This rod carries the push of a sideways-shifting cylinder on a forklift attachment; there are two in each, so 1,200 a year. Take the cylinder's middle as zero, with the piston centred.

The piston's face is at 28 mm. It has a 14 mm bore, 7.5 deep, then an M12 x 1.5 thread to 21.3 deep. The gland's outer face is at 170, with a 20 mm guide bore that ends 27.5 inside it. The rod's far end pushes on a flat slot floor at 313.5 and needs 1 mm of end play there. A 4 mm pin crosses under the rod at 305, with its near side 7 mm from the rod's axis. It keeps the rod from dropping out of the slot and must never take thrust.

Travel is 100 mm each way. The load is compression only, up to 31.9 kN. Glands with their seals are slid on over the free end. Rain, dust and grit reach the rod outside the gland.

At full travel about 270 mm of rod stands beyond the far end of its guide. Even as a column with a free end, a 19.9 mm steel rod of that length buckles at 55 kN, against 31.9. I turn it from tempered 42CrMo4, grind it and hard chrome the running face against grit and rust.

The rod is 284.5 mm from shoulder to tip, which leaves the 1 mm of play. A neck 13 mm across clears the pin by 0.5. It is 6.5 wide, so the pin has 1.25 mm on each side and the end play can't reach it. The neck sees 31.9 kN / 133 mm² = 240 MPa.

Cones at the tip and behind the neck open the seals as the gland slides on. At the other end a 13.97 mm pilot centres the rod in the piston. It is ground in the same clamping as the running face, so that two rods line up. The M12 x 1.5 behind it only holds.

CAD program (OpenSCAD, mm):

```openscad
// Shift rod. z = 0 is its tip, 312.5 from the cylinder's middle, and z runs inward to the piston.

$fn = 96;

LUG_X = 300;
LUG_SLOT_DEPTH = 13.5;
LUG_PLAY = 1;  // between the rod's tip and the slot's floor; the slot is in a welded lug, which its welds may pull inward
PIN_IN = 5;
SHIFT_ROD = 20;
ROD_PLAY = 0.1;  // off each rod; its hard chrome takes back 0.06
RELIEF_W = 3;
RELIEF_DEPTH = 2.5;  // thread relief; the depth is on the diameter
SHIFT_PISTON_L = 56;
SHIFT_TIP_X = LUG_X + LUG_SLOT_DEPTH - LUG_PLAY;
SHIFT_ROD_L = SHIFT_TIP_X - SHIFT_PISTON_L / 2;
NECK_D = 13;  // the lug's pin lies in it, clear of both flanks
NECK_W = 6.5;
TIP_D = 18;  // a cone opens the seals at the tip, and another behind the neck
TIP_LEAD = 2;
STUB_THREAD = 12;
STUB_L = 19;
PILOT_D = 14;  // ground with the rod, and keeps the two rods in line
PILOT_L = 7;
PILOT_PLAY = 0.03;

// The half section of a round piece, through points [diameter, z].
module section(points) {
    polygon([for (p = points) [p[0] / 2, p[1]]]);
}

// The section of a square groove between two diameters.
module groove(root, rim, middle, width) {
    translate([root / 2, middle - width / 2])
        square([(rim - root) / 2, width]);
}

NECK_AT = SHIFT_TIP_X - LUG_X - PIN_IN;
NECK_FROM = NECK_AT - NECK_W / 2;
NECK_TO = NECK_AT + NECK_W / 2;
SHIFT_ROD_TIP = [[TIP_D, 0], [SHIFT_ROD - ROD_PLAY, TIP_LEAD]];
SHIFT_ROD_NECK = [
    [SHIFT_ROD - ROD_PLAY, NECK_FROM - 0.4],
    [SHIFT_ROD - ROD_PLAY - 0.8, NECK_FROM],
    [TIP_D, NECK_TO],
    [SHIFT_ROD - ROD_PLAY, NECK_TO + TIP_LEAD]
];
PILOT_END = SHIFT_ROD_L + PILOT_L;
SHIFT_ROD_STUB = [
    [SHIFT_ROD - ROD_PLAY, SHIFT_ROD_L],
    [PILOT_D - PILOT_PLAY, SHIFT_ROD_L],
    [PILOT_D - PILOT_PLAY, PILOT_END - 0.5],
    [PILOT_D - 1, PILOT_END],
    [STUB_THREAD, PILOT_END],
    [STUB_THREAD, SHIFT_ROD_L + STUB_L - 1],
    [STUB_THREAD - 2, SHIFT_ROD_L + STUB_L]
];
SHIFT_ROD_GROOVES = [
    [NECK_D, NECK_AT, NECK_W],
    [STUB_THREAD - RELIEF_DEPTH, PILOT_END + RELIEF_W / 2, RELIEF_W]
];

rotate_extrude()
    difference() {
        section(concat([[0, 0]], SHIFT_ROD_TIP, SHIFT_ROD_NECK, SHIFT_ROD_STUB, [[0, SHIFT_ROD_L + STUB_L]]));
        for (g = SHIFT_ROD_GROOVES)
            groove(g[0], SHIFT_ROD, g[1], g[2]);
    }
```
